This is the upper housing of a mini steering servo: it covers the gears, holds the top of the output shaft and bolts to the car. Measure from the middle of its lower seam, z up.

The lower cup is 33 x 15 mm at the seam, and a locating rim of 30.94 x 12.94 mm rises 1 mm from it, stepping in round each corner screw at 1.58 mm from the screw's axis. Four 1.6 mm tapping screws come up at (±14.9, ±5.9) to z 6.65. Wheels up to 12.7 mm across turn at x -9, -0.5 and 7, as high as z 7.85.

A 6 x 10 x 2.5 mm bearing sits at x -9 with its lower face at z 8.5; its 6 mm shaft goes out through the top, and the arm sweeps from z 12.3. Two 3 mm bushes, 2.65 mm long, start at z 8.15 at x -0.5 and 7. The car's mounting face is at z 4.1, with 3.9 mm holes on 40 x 8 mm.

The bearing takes up to 168 N sideways. An 11.6 x 11.4 mm label goes on top. Dry track, 5,000 a year.

The bearing and both bushes must line up, so one core of the mould forms all three seats. The material is PBT with 30% glass, for stiffness in walls of about 1 mm.

Wheels of 12.7 mm nearly fill a 15 mm case. The inside is eased to 6.6 mm radius round each axis, which still leaves about 0.85 mm of wall at the seam. The bearing's seat hangs from the roof in a solid block and is 0.04 mm tight. A lip 0.8 mm thick above it takes a pull on the shaft, and a shallow relief keeps the inner ring free.

The ears are 1.9 mm thick and 45.2 mm over their ends. Walls draft both ways from their underside, where the mould parts. Screw pilots taper about a mean of 1.3 mm and run 8.8 mm deep, so the tips never bottom.

The raised roof ends at z 11.8, 0.5 mm under the arm. A 0.15 mm recess protects the label's edge.

The model, in CadQuery:

```python
"""Top case. Gear housing with the ears and the raised roof; origin in the main seam."""

import math
import cadquery as cq

CASE_L, CASE_W, CASE_H = 33, 15, 26
CORNER_R = 1.2
WALL = 1
DRAFT = 0.6
MAIN_SEAM = 14.2
SHOULDER = 24.2
ROOF_L, ROOF_W, ROOF_R, ROOF_SLOPE = 30, 14, 1.1, 20
EDGE_R = 0.25
LABEL_X = 7.3
LABEL_L = 12
LABEL_W = 11.8
LABEL_RECESS = 0.15
WHEEL_ROOM_R = 6.6  # the top case's walls are eased round the wheels
ROOT_R = 0.3
MOUTH = 0.3
ROOF_ROOM_L, ROOF_ROOM_W = 26.4, 12
EAR_L, EAR_W, EAR_T, EAR_Z = 45.2, 14.8, 1.9, 18.3
EAR_PITCH, EAR_HOLE = (40, 8), 3.9
SCREW_PILOT = 1.3
SCREW_CLEAR = 1.7
SCREW_GRID = (29.8, 11.8)
CORNER_BOSS_R = 1.55
PILOT_DEPTH = 8.8


class Gear:
    """Involute spur teeth."""

    def __init__(self, module, teeth, shift):
        self.module, self.teeth, self.shift = module, teeth, shift

    @property
    def pitch_r(self):
        return self.module * self.teeth / 2

    @property
    def running_r(self):
        return self.pitch_r + self.module * self.shift


PINION_2, WHEEL_3 = Gear(0.3, 10, 0.35), Gear(0.3, 40, -0.35)
PINION_3, WHEEL_4 = Gear(0.5, 10, 0.3), Gear(0.5, 24, -0.3)
OUTPUT_X = -9
CENTRE_X = OUTPUT_X + WHEEL_4.running_r + PINION_3.running_r
SECOND_X = CENTRE_X + WHEEL_3.running_r + PINION_2.running_r
UPPER_BEARING = (6, 10, 2.5)
UPPER_BEARING_Z = 22.7
SEAT_PRESS = 0.04
UPPER_RELIEF = (8, 0.1)
END_FLOAT = 0.2
PINION_TOP = 22.25
BREAK = 0.1  # the seats' lead-ins taper to this much under the bearing's and bushes' radius; twice this rounds the room's upper edges
BUSH_D, BUSH_PRESS, BUSH_BOSS_D = 3, 0.03, 4.8
BUSH_Z = PINION_TOP + END_FLOAT / 2
BUSH_L = CASE_H - WALL - BUSH_Z
ROOF_HOLE_D = 6.3
SLOPE = math.tan(math.radians(DRAFT))


def level(z, x=0):
    return cq.Workplane("XY", origin=(x, 0, z))


def corners(length, width):
    return [(i * length / 2, j * width / 2) for i in (-1, 1) for j in (-1, 1)]


SCREWS_AT = corners(*SCREW_GRID)
BUSHES_AT = [(CENTRE_X, 0), (SECOND_X, 0)]


def cones(points, z, bottom_r, top_r, height):
    cone = cq.Solid.makeCone(bottom_r, top_r, height)
    return level(z).pushPoints(points).eachpoint(lambda loc: cone.moved(loc), True)


def rounded_rect(length, width, radius):
    return cq.Sketch().rect(length, width).vertices().fillet(radius).reset()


def room_outline(inset, boss_r=CORNER_BOSS_R):
    """The inside of the case, between its four screw bosses."""
    x, y = SCREW_GRID[0] / 2, SCREW_GRID[1] / 2
    return (
        cq.Sketch()
        .rect(CASE_L - 2 * inset, CASE_W - 2 * inset)
        .rarray(SCREW_GRID[0] + 2 * boss_r, SCREW_GRID[1] + 2 * boss_r, 2, 2)
        .rect(4 * boss_r, 4 * boss_r, mode="s")
        .reset()
        .vertices(">X or <X or >Y or <Y")
        .fillet(EDGE_R)
        .reset()
        .vertices(cq.selectors.BoxSelector((-x, -y, -1), (x, y, 1)))
        .fillet(boss_r)
        .reset()
    )


def drafted_room(height):
    """That outline as a solid that narrows upwards."""
    lean = height * SLOPE
    return (
        cq.Workplane("XY")
        .placeSketch(
            room_outline(WALL),
            room_outline(WALL + lean, CORNER_BOSS_R + lean).moved(cq.Location(cq.Vector(0, 0, height))),
        )
        .loft(ruled=True)
        .faces(">Z")
        .edges()
        .fillet(2 * BREAK)
    )


ear, shoulder, top = (z - MAIN_SEAM for z in (EAR_Z, SHOULDER, CASE_H))
seat, bush = UPPER_BEARING_Z - MAIN_SEAM, BUSH_Z - MAIN_SEAM
_, bearing_d, bearing_w = UPPER_BEARING

roof_room = (
    level(shoulder - WALL)
    .placeSketch(rounded_rect(ROOF_ROOM_L, ROOF_ROOM_W, ROOF_R))
    .extrude(top - shoulder, taper=ROOF_SLOPE / 2)
)
room = drafted_room(shoulder - WALL).union(roof_room).faces(">Z").edges().fillet(ROOT_R)
room = room.union(cones([(OUTPUT_X, 0)] + BUSHES_AT, 0, WHEEL_ROOM_R, WHEEL_ROOM_R - SLOPE * seat, seat))

# Bearing block and the two bush bosses hang from the roof
reach, side = CENTRE_X - OUTPUT_X - BUSH_D / 2, CASE_W / 2
block = (
    level(top, OUTPUT_X)
    .polyline([(-side, -side), (WALL, -side), (reach, -BUSH_D / 2), (reach, BUSH_D / 2), (WALL, side), (-side, side)])
    .close()
    .extrude(seat - top, taper=DRAFT)
)
room = room.cut(block).cut(cones(BUSHES_AT, bush, BUSH_BOSS_D / 2, BUSH_BOSS_D / 2 + EDGE_R, top - bush))

case_outline = rounded_rect(CASE_L, CASE_W, CORNER_R)
case = (
    level(ear)
    .placeSketch(case_outline)
    .extrude(shoulder - ear, taper=DRAFT)
    .faces(">Z")
    .edges()
    .fillet(EDGE_R)
    .union(level(ear).placeSketch(case_outline).extrude(-ear, taper=DRAFT))
    .union(
        level(shoulder)
        .placeSketch(rounded_rect(ROOF_L, ROOF_W, ROOF_R))
        .extrude(top - shoulder, taper=ROOF_SLOPE)
    )
    .faces(">Z")
    .edges()
    .fillet(EDGE_R)
)

# Ears
case = (
    case.union(level(ear).placeSketch(rounded_rect(EAR_L, EAR_W, CORNER_R)).extrude(EAR_T, taper=DRAFT))
    .cut(cones(corners(*EAR_PITCH), ear, EAR_HOLE / 2, EAR_HOLE / 2 + SLOPE * EAR_T, EAR_T))
    .cut(room)
)

# Label recess
case = case.cut(
    level(top, LABEL_X).placeSketch(rounded_rect(LABEL_L, LABEL_W, 2 * EDGE_R)).extrude(-LABEL_RECESS)
)

# Bearing seat, relief for the inner ring, and the hole for the shaft
case = (
    case.cut(level(seat, OUTPUT_X).circle((bearing_d - SEAT_PRESS) / 2).extrude(bearing_w))
    .cut(cones([(OUTPUT_X, 0)], seat, bearing_d / 2 + MOUTH, bearing_d / 2 - BREAK, MOUTH + BREAK))
    .cut(level(seat, OUTPUT_X).circle(UPPER_RELIEF[0] / 2).extrude(bearing_w + UPPER_RELIEF[1]))
    .cut(level(seat, OUTPUT_X).circle(ROOF_HOLE_D / 2).extrude(top - seat))
)

# Bush seats and screw pilots, each with a lead-in
lean = SLOPE * PILOT_DEPTH / 2
case = (
    case.cut(level(bush).pushPoints(BUSHES_AT).circle((BUSH_D - BUSH_PRESS) / 2).extrude(BUSH_L))
    .cut(cones(BUSHES_AT, bush, BUSH_D / 2 + MOUTH / 2, BUSH_D / 2 - BREAK, MOUTH + BREAK))
    .cut(cones(SCREWS_AT, 0, SCREW_PILOT / 2 + lean, SCREW_PILOT / 2 - lean, PILOT_DEPTH))
    .cut(cones(SCREWS_AT, 0, SCREW_CLEAR / 2, SCREW_PILOT / 2, MOUTH))
)

result = case
```
